Two equal rods hang from a sampler's carriage and guide its probe up and down. You design the rod; the holes of its neighbours will be reamed to suit.

From the top face of the upper holder, z = 0, that holder reaches down to −10 mm. A block that ties the rods' lower ends together lies between −149 and −159 mm. Set screws hold both ends, which should finish flush. The rear rod's upper hole is blind: a lug on the holder closes it at z = 0, and that rod should end level there. Between them an acetal slider runs dry, all day. The rods' axes are 8.1 mm apart, so keep each under 5 mm thick.

In a crash the lower block is pushed sideways with 28 N, shared by both rods, and they must spring back. In normal work the sample line drags with 1 N, and the block may then move 0.3 mm at most. Dilute acid drips on them. The yearly need is 600.

Stiffness sets the diameter. I treat each rod as clamped at the upper holder's lower face and loaded 144 mm below. At 3.97 mm across, its share of the line's drag, 0.5 N, moves the end 0.5 x 144³ / (3 x 190,000 x 12.2) = 0.21 mm. A rod 1 mm thinner would move about 0.7 mm and fail.

In the crash each rod takes 14 N, which gives 14 x 144 / 6.1 = 330 MPa. Annealed stainless would stay bent. Hard-drawn 301 wire springs back, and passivated it stands the drips.

The wire is faced to 159 mm, so both ends finish flush, chamfered 0.3 mm to enter the reamed holes, and then ground centreless. The ground surface matters because the acetal runs on it without grease. The diameter is 0.03 mm under the 4 mm holes, for a slip fit. The rear rod's blind hole should be reamed 2 mm past z = 0, into the lug, so that its bottom can't stop the rod short; this rod is then set flush at the lower block.

CAD program (CadQuery, mm):

```python
"""Guide rod. Its lower end stands on z = 0 here; the brief's z = 0 is its upper end, at 159. CAP_Z and GUIDE_Z are heights above the bench."""

import cadquery as cq

EDGE = 0.3  # broken edges
SLIP = 0.03  # what a shaft is smaller than its reamed hole
ROD_D = 4
CAP_Z = (294, 304)
GUIDE_Z = 145
ROD_L = CAP_Z[1] - GUIDE_Z

d = ROD_D - SLIP
length = ROD_L
lead = EDGE

result = (
    cq.Workplane("XY")
    .circle(d / 2)
    .extrude(length)
    .faces("<Z or >Z")
    .edges()
    .chamfer(lead)
)
```
